This beam closes one end of a lifting deck and passes the scissor's force into the deck's long sides. Measured from its middle, two side beams, each 80 mm wide and 140 mm high, butt against its inner face at 440 mm to each side, flush top and bottom. Two pairs of welded lugs stand on the same face, centred 184 mm to each side, with their pins 50 mm in front of it. In the worst case each pair pushes up with 13 kN. Feet 50 mm square are welded underneath at 380 mm to each side, and a 60 mm bar to the outer face. A sensor lead runs beneath the beam from near the middle to 335 mm out, where it hangs free; its push-in ties need 6.5 mm holes. The cart may be 1,200 mm wide. 24 beams a year, used indoors.

The lugs stand off the beam's face, so it is twisted as well as bent, and that calls for a closed section. Rectangular tube of 140 x 80 x 6 mm in S355 also matches the side beams' height, so all faces weld flush.

Bending is 13 kN x 256 mm = 3.3 kN m, about 39 MPa. The pins lie 90 mm from the tube's centre, which adds 1.2 kN m of twist at each end and only 10 MPa of shear. An open channel of the same wall would be far softer in torsion.

Sawn to 1,000 mm, the beam runs 20 mm past each side beam, which leaves a ledge for the weld. Three 6.5 mm holes in the underside take the ties, at 50, 220 and 335 mm from the middle. The last is set 30 mm nearer the inner face, where the lead turns to hang down.

The model, in CadQuery:

```python
"""Deck end beam."""

import cadquery as cq

CHASSIS_L = 3140
END_TUBE = (60, 100, 6)  # width, height, wall
DECK_TUBE = (80, 140, 6)
DECK_END_L = 1000
DECK_IN = CHASSIS_L / 2 - END_TUBE[0]
LOOP_Y = 335
DECK_TIES = [(1565, 50), (1565, 220), (1535, LOOP_Y)]  # under an end beam
CABLE_TIE_HOLE = 6.5


def corner_r(wall):
    """Outside corner of a cold-formed hollow section, EN 10219."""
    return 2 * wall


def hollow_length(size, length):
    """A sawn length along x, about its middle."""
    width, height, wall = size
    outside = cq.Workplane("XY").box(length, width, height).edges("|X").fillet(corner_r(wall))
    inside = (
        cq.Workplane("XY")
        .box(length, width - 2 * wall, height - 2 * wall)
        .edges("|X")
        .fillet(corner_r(wall) - wall)
    )
    return outside.cut(inside)


def make_deck_end_beam():
    """The outer wall is at -y."""
    width, height, wall = DECK_TUBE
    ties = (
        cq.Workplane("XY", origin=(0, 0, -height / 2))
        .pushPoints([(y, DECK_IN + width / 2 - x) for x, y in DECK_TIES])
        .circle(CABLE_TIE_HOLE / 2)
        .extrude(wall)
    )
    return hollow_length(DECK_TUBE, DECK_END_L).cut(ties)


result = make_deck_end_beam()
```
